- Roof over a robot's electrics, and floor for two belt modules.
- Datum: middle of its top face; X along travel, Y across.
- Frame below: M8 screws at (±255, ±210). Beams, 30 wide, run along Y ±210.
- Lifting posts above: 20 diameter, at (0, ±210), each held by an M8 screw that comes up through the beam. The robot is lifted by them.
- Belt modules, about 27 kg each loaded: feet across the beams, M5 threads at (±14, ±160) and (±460, ±160).
- Covers above: M4 threads at (±505, ±100), (0, ±290), (±87, ±305) and (±387, ±305). The lowest cover lies on the deck, round a middle opening of 956 x 472.
- Pins below: M5 screws at (±544, ±60).
- Shell posts: stand against its sides at Y ±345, with M5 screws at X ±359 and ±381, 20 below the top.
- Cables: 24 mm grommets at (±510, 0) and (0, ±256).
- Spills must fall through base openings of 140 diameter at (±360, ±255), which are covered inward of X ±405.
- Room: a circle of 566 radius, but of 558 at the top face, where the cover's inner edge is rounded by 8.5.
- 200 a year.

The modules' feet cross the beams, so their weight goes straight down and the deck only has to tie things together and keep water out. Aluminium sheet of 2.5 mm is enough.

The shell posts need an upright face, so both long sides are folded down 31 mm. Their screws sit 20 below the top, 11 from the edge. The flanges end at X ±410, before the plan curves in. Beyond that the sheet is flat and follows a circle of 556 radius. At the top face the cover's rounded inner edge leaves only 558: a sheet of 560 radius would lift the cover by about 0.15, and 556 clears it by 2.

Threads cut in 2.5 mm aluminium would wear as covers and modules come off and on. All M4 and M5 threads are therefore clinch nuts, pressed in from below, where the screws pull them tighter.

Four 8 mm drains lie at (±415, ±230), 60 mm from the middle of each base opening and just clear of what covers it. All holes are lasered in the flat, and the plate is powder-coated black after folding.

The part in build123d (millimetres):

```python
"""Deck plate. A closed roof over the electrics. The opening of the cover that lies on it rims it like a pan, and it drains to the floor through the base's openings."""

from build123d import *

band_gap = 1.5
end_block_y = 60
rim_play = 2
rim_screw_x = 370
rim_screw_y = 360
post_pitch = 22
post_screw_z = 563
nose_pin_x = 544
band_z = 544
band_screws = (505, 100)
spacer_y = 290
nip_screws = (150, 305)
belt_x = 237
span = 406
foot_screw = (20, 160)
upright_x = 255
upright_y = 210
deck_top, deck_t, deck_r, deck_half, deck_flange, deck_flange_half = 583, 2.5, 556, 345, 31, 410
drain_d = 8
drain_at = (415, 230)
grommet_d, deck_grommets = 24, [(-510, 0), (510, 0), (0, -256), (0, 256)]
CLEAR = {3: 3.4, 4: 4.5, 5: 5.5, 6: 6.6, 8: 9}
CLINCH = {3: 4.2, 4: 5.4, 5: 6.4, 6: 8.7}
shell_top = band_z - band_gap
post_z = shell_top + rim_play


def corners(x, y):
    return [(i * x, j * y) for i in (-1, 1) for j in (-1, 1)]


def facing(point, way):
    return Plane(point, z_dir=way).location


def rounded(points):
    """A polygon through (x, y, corner radius)."""
    face = Face(Wire.make_polygon([p[:2] for p in points]))
    for x, y, r in points:
        if r:
            face = face.fillet_2d(r, [face.vertices().sort_by_distance((x, y, 0))[0]])
    return face if face.normal_at().Z > 0 else -face


def folded(points, t, r):
    """The section of a folded sheet: points run along one face, the metal lies to their left, r is the inner radius."""
    points = [complex(*p) for p in points]
    ways = [(b - a) / abs(b - a) for a, b in zip(points, points[1:])]
    near, far = [], []
    for p, a, b in zip(points, [ways[0], *ways], [*ways, ways[-1]]):
        q, turn = p + 1j * t * (a + b) / (1 + (b / a).real), (b / a).imag
        near.append((p.real, p.imag, (r + t if turn > 0 else r) * (a != b)))
        far.append((q.real, q.imag, (r if turn > 0 else r + t) * (a != b)))
    return rounded(near + far[::-1])


def clipped_circle(r, half, corner):
    """The robot's plan: a circle about its turning centre, cut off at both sides."""
    with BuildSketch() as plan:
        Circle(r)
        Rectangle(3 * r, 2 * half, mode=Mode.INTERSECT)
        if corner:
            fillet([v for v in plan.vertices() if abs(v.Y) > 1], corner)
    return plan.sketch


def drill(d, spots, depth=None):
    with Locations(*spots):
        Hole(d / 2, depth)


post_holes = [(x, deck_half - rim_screw_y, post_screw_z - post_z) for x in (-post_pitch / 2, post_pitch / 2)]
nip_holes = [spot for way in (-1, 1) for spot in corners(belt_x + way * nip_screws[0], nip_screws[1])]
band_holes = [*corners(*band_screws), (0, -spacer_y), (0, spacer_y), *nip_holes]
pin_screws = corners(nose_pin_x, end_block_y)
lift_spots = [(0, -upright_y), (0, upright_y)]
foot_screws = [spot for x in (belt_x - span / 2 - foot_screw[0], belt_x + span / 2 + foot_screw[0]) for spot in corners(x, foot_screw[1])]

y = deck_half
with BuildPart() as deck:
    extrude(Plane.YZ * folded([(y, -deck_flange), (y, 0), (-y, 0), (-y, -deck_flange)], deck_t, deck_t), amount=deck_r + 1, both=True)
    with BuildSketch():
        add(clipped_circle(deck_r, y - 2 * deck_t - 1, 40))
        Rectangle(2 * deck_flange_half, 2 * y + 2)
    extrude(amount=-deck_flange, mode=Mode.INTERSECT)
    drill(CLEAR[8], corners(upright_x, upright_y) + lift_spots)
    drill(drain_d, corners(*drain_at))
    drill(CLINCH[5], foot_screws)
    drill(CLINCH[4], band_holes)
    drill(grommet_d, deck_grommets)
    drill(CLEAR[5], pin_screws)
    drill(CLEAR[5], [facing((way * rim_screw_x + x, 0, post_screw_z - deck_top), (0, 1, 0)) for way in (-1, 1) for x, _, _ in post_holes])

result = deck.part
```
